Please design the fixed top of a robot cleaner's dust and water box. Its tank, round the sides and rear of the bin, must be airtight at the top, or it drips. Millimetres; x, y from the robot's centre, z from the floor.

- ABS box, top at z 69: x ±90.5, front y 79, rear radius 151. The bin's outer wall faces are at x ±61.6 and y 130.6. Each side of the box has a notch, open outward and at the top, from x ±82.3 out and y 94.5 to 107.5; the tank's wall round it is 1.5 thick.
- The bin's lid needs a mouth x ±58.2, y 80.6 to 129, corners 5, for its silicone lip. Its two snap legs, 8 wide at y 104.8, catch under edges at x ±58.2, z 59.5. A finger lifts its tab, which ends at x -68, y 98 to 114.
- Filling plug: 10 mm hole at (75, 106).
- Air leaves the bin by a port in the box's front wall, x 8 to 44, open at the top. The foam seal round it, x 4 to 48, presses on the deck's front too, up to z 73.
- A latch hook, x ±6, y 142 to 148.7, slides up and down through it.
- A fixed guide blade, 2 thick, reaches down to z 72.3 and back to y 141 as the box slides in.
- The robot's cover is at z 74.2; its edge, above the box's curved rear, is at z 74.

50,000 a year.

The deck is welded to an ABS box all round, except where it bridges the air port, the latch's shaft and the two side notches, so it is ABS too, injection moulded with a flat parting through its plate. A flat welding face is not enough for an airtight ultrasonic weld, as it melts only in patches. So the underside has a ridge of triangular section, 0.4 mm high and 0.8 mm wide with a crest just blunted, over the middle of each wall that it meets, also those between tank and bin, round the latch and round the two side notches. Round the latch's shaft it counts on walls with their middles at x ±13 and y 138.9.

The plate is 2 mm thick. A 1.25 mm rim round it rises to z 73.6, 0.6 mm under the cover and 0.4 mm under the cover's edge at the rear. The molten ridge, spread over a wall 1.5 mm thick, leaves a film that takes about 0.1 mm of each gap. Below, a rib 1.5 mm deep fits round the sides and rear of the bin with 0.15 mm of play. It places the deck sideways and stops it forward, but not aft, so the welding nest must hold the front faces of deck and box flush.

The mouth has a small chamfer that leads the lid's lip in. Two tongues, 12 mm wide and 1.6 mm thick, hang down to z 59.5, and the lid's legs catch under them. Beside the mouth a closed well, 8 mm deep, lets a finger under the lid's tab without opening the tank.

Behind the mouth two low rails form a groove 2.4 mm wide, which leaves the blade 0.2 mm on each side; the front rim is cut away where the blade enters. The hook's opening has only 0.1 mm of play, so it also steadies the latch.

CAD program (build123d, mm):

```python
"""Box deck."""

from math import radians, tan
from build123d import *

WALL, THIN, DRAFT, SEAM = 2, 1.6, 0.55, 0.2
THIN_BLEND = THIN / 2
RIB_BLEND = WALL / 4
BODY_R = 151.5
RIM = 74
BUMPER_TOP = 73.6
BOX_X = 91
BOX_FRONT = 78.5
BOX_FLOOR = 14.2
BOX_TOP = 69
GUIDE_W = 2
GUIDE_Y = (79, 141)
GUIDE_FUNNEL = (4, 6)
BIN = (-60, 60, 80.6, 129)
LID_X = 58.2
LID_LEG = (1.3, 8)
LID_CATCH_Z = 59.5
FINGER_WELL = (-78.8, -63.5, 95, 117)
FINGER_WELL_Z = 63
LATCH_HOOK = (-6, 6, 142, 148.7)
LATCH_PLAY = 0.1
FILL_AT = (75, 106)
FILL_D = 10
PORT_X = (8, 44)
# Middles of the box's walls at their tops, where the deck is welded on
WALL_MIDDLE = 0.76  # from the outside of the outer wall
NOTCH_WALL = (81.5, 93.7, 108.3, 2.3)  # round a side notch: x, y to y, corner
SHAFT_WALL = (13, 138.9)  # round the latch's shaft: x, y
WELD_RIDGE = (0.8, 0.4, 42)  # width, height and lean of its sides
SIDES = (-1, 1)
LEAN = tan(radians(DRAFT))


def paired(points):
    return [(s * x, y) for x, y, *_ in points for s in SIDES]


def rect(x0, x1, y0, y1, r=0):
    with BuildSketch() as s, Locations(((x0 + x1) / 2, (y0 + y1) / 2)):
        RectangleRounded(abs(x1 - x0), abs(y1 - y0), r) if r else Rectangle(abs(x1 - x0), abs(y1 - y0))
    return s.sketch


def block(w, h, *places, r=0):
    with BuildSketch() as s, Locations(*(places or [(0, 0)])):
        RectangleRounded(w, h, r) if r else Rectangle(w, h)
    return s.sketch


def disc(d, *places):
    with BuildSketch() as s, Locations(*(places or [(0, 0)])):
        Circle(d / 2)
    return s.sketch


def poly(*points):
    """A closed outline; a point with a third number is the middle of an arc."""
    ring = [*points, points[0]]
    edges = [Edge.make_three_point_arc(a, b[:2], c) if len(b) == 3 else Edge.make_line(a, b) for a, b, c in zip(ring, ring[1:], [*ring[2:], None]) if len(a) == 2]
    with BuildSketch() as s:
        add(Face(Wire(edges)))
    return s.sketch


def grown(sketch, by):
    with BuildSketch() as s:
        add([Face(f.outer_wire().offset_2d(by, kind=Kind.INTERSECTION)) for f in sketch.faces()])
    return s.sketch


def rounded_out(sketch, by):
    """All that a disc of radius by sweeps over the sketch."""
    with BuildSketch() as s:
        add([Face(f.outer_wire().offset_2d(by)) for f in sketch.faces()])
    return s.sketch


def prism(sketch, z0, z1, draft=DRAFT, on=Plane.XY):
    """The sketch drawn from z0 to z1; its sides lean in by the draft."""
    way, solids = (1 if z1 > z0 else -1), []
    for face in sketch.faces():
        solid = extrude(Pos(0, 0, z0) * face, abs(z1 - z0), dir=(0, 0, way), mode=Mode.PRIVATE).solid()
        if draft:
            sides = [f for f in solid.faces() if abs(f.normal_at().Z) < 0.5]
            solid = solid.draft(sides, Plane((0, 0, z0), z_dir=(0, 0, way)), draft)
        solids.append(on.location * solid)
    return solids


def pad(sketch, z0, z1, draft=DRAFT, on=Plane.XY):
    add(prism(sketch, z0, z1, draft, on))


def pocket(sketch, z0, z1, draft=DRAFT, on=Plane.XY):
    add(prism(sketch, z0, z1, draft, on), mode=Mode.SUBTRACT)


def sharp_edges(part, where=lambda at: True, sides=SIDES):
    """The outside (1) and inside (-1) corners of a part, of which the middle lies where it is asked for."""
    normals, found = {}, []
    for face in part.faces():
        for edge in face.edges():
            if edge.length > 0.01 and where(edge @ 0.5):
                normal = face.normal_at(edge @ 0.5)
                if edge in normals and any(side * normal.cross(normals[edge]).dot(edge % 0.5) > 0.6 for side in sides):
                    found.append(edge)
                normals[edge] = normal
    return found


def inside_edges(part, where=lambda at: True):
    return sharp_edges(part, where, [-1])


def level(*heights):
    return lambda at: any(abs(at.Z - z) < 0.01 for z in heights)


def rounded(solid, end, other, r):
    """An upright solid with its end at one level rounded, and its upright corners a little more."""
    if corners := sharp_edges(solid, lambda at: not level(end, other)(at)):
        solid = solid.fillet(r + 0.5, corners)
    return solid.fillet(r, sharp_edges(solid, level(end)))


def basin(sketch, z0, z1, r, draft=DRAFT):
    """The sketch drawn from z0 to a rounded end at z1."""
    return [rounded(solid, z1, z0, r) for solid in prism(sketch, z0, z1, draft)]


def box_outline(inset=0):
    return disc(2 * (BODY_R - inset)) & rect(inset - BOX_X, BOX_X - inset, BOX_FRONT + inset, 200)


DECK_TOP, BIN_MIDDLE = BOX_TOP + WALL, (BIN[2] + BIN[3]) / 2


def guide_groove(grow=0):
    """The groove on top of the box, with a funnel at the front."""
    (y0, y1), (wide, long), half = GUIDE_Y, GUIDE_FUNNEL, GUIDE_W / 2 + SEAM + grow
    right = [(wide + grow, y0 - 1), (wide + grow, y0), (half, y0 + long), (half, y1 + 0.3)]
    return poly(*right, *[(-x, y) for x, y in right[::-1]])


def bin_mouth(inset):
    return rect(inset - LID_X, LID_X - inset, BIN[2] + inset, BIN[3] - inset, 5 - inset)


def wall_tops(width):
    """A band along the middle of the top of each of the box's walls."""
    half, middle = width / 2, (BOX_TOP - BOX_FLOOR) * LEAN + WALL_MIDDLE
    (nx, ny0, ny1, r), (sx, sy) = NOTCH_WALL, SHAFT_WALL
    x, y = BIN[1] + THIN / 2, BIN[3] + THIN / 2
    notches = lambda grow: block(2 * (100 - nx + grow), ny1 - ny0 + 2 * grow, *paired([(100, (ny0 + ny1) / 2)]), r=r + grow)
    shaft = lambda grow: rect(-sx - grow, sx + grow, sy - grow, 160)
    tank = box_outline(middle + half) - notches(half) - shaft(half) - rect(-x - half, x + half, 0, y + half)
    bin_room = rect(half - x, x - half, BOX_FRONT + middle + half, y - half)
    return box_outline(middle - half) - notches(-half) - shaft(-half) - tank - bin_room - rect(*PORT_X, 0, BIN[2])


inset = (BOX_TOP - BOX_FLOOR) * LEAN
with BuildPart() as p:
    pad(box_outline(inset), BOX_TOP, BUMPER_TOP)
    pocket(box_outline(inset + 1.25), BUMPER_TOP + 1, DECK_TOP)
    fillet(inside_edges(p.part, lambda at: at.Y > BIN[2] + 1), RIB_BLEND)
    pad((rect(BIN[0] - THIN - 1.4, BIN[1] + THIN + 1.4, BIN[2] + 2, BIN[3] + THIN + 1.4) - rect(BIN[0] - THIN - 0.15, BIN[1] + THIN + 0.15, 0, BIN[3] + THIN + 0.15)), BOX_TOP, BOX_TOP - 1.5, 0)
    pad(guide_groove(THIN) & rect(-9, 9, BIN[3] + 3.4, 160), DECK_TOP, BUMPER_TOP, 0)
    pocket(guide_groove(), DECK_TOP, RIM, 0)
    # The well for a finger under the lid's tab, and the tongues for its legs
    pad(rounded_out(rect(*FINGER_WELL, 3), THIN), BOX_TOP, FINGER_WELL_Z - THIN)
    add(basin(rect(*FINGER_WELL, 3), DECK_TOP, FINGER_WELL_Z, THIN_BLEND), mode=Mode.SUBTRACT)
    pad(block(THIN, LID_LEG[1] + 4, *paired([(LID_X + THIN / 2, BIN_MIDDLE)])), BOX_TOP, LID_CATCH_Z)
    pocket(bin_mouth(0) + disc(FILL_D, FILL_AT), BOX_TOP - 2, RIM, 0)
    pocket(bin_mouth(-0.25), DECK_TOP, DECK_TOP - 0.3, 40)
    pocket(grown(rect(*LATCH_HOOK), LATCH_PLAY), BOX_TOP - 1, RIM + 1, 0)
    # The ridge that melts in the ultrasonic weld and makes the tank airtight
    pad(wall_tops(WELD_RIDGE[0]), BOX_TOP, BOX_TOP - WELD_RIDGE[1], WELD_RIDGE[2])

result = p.part
```
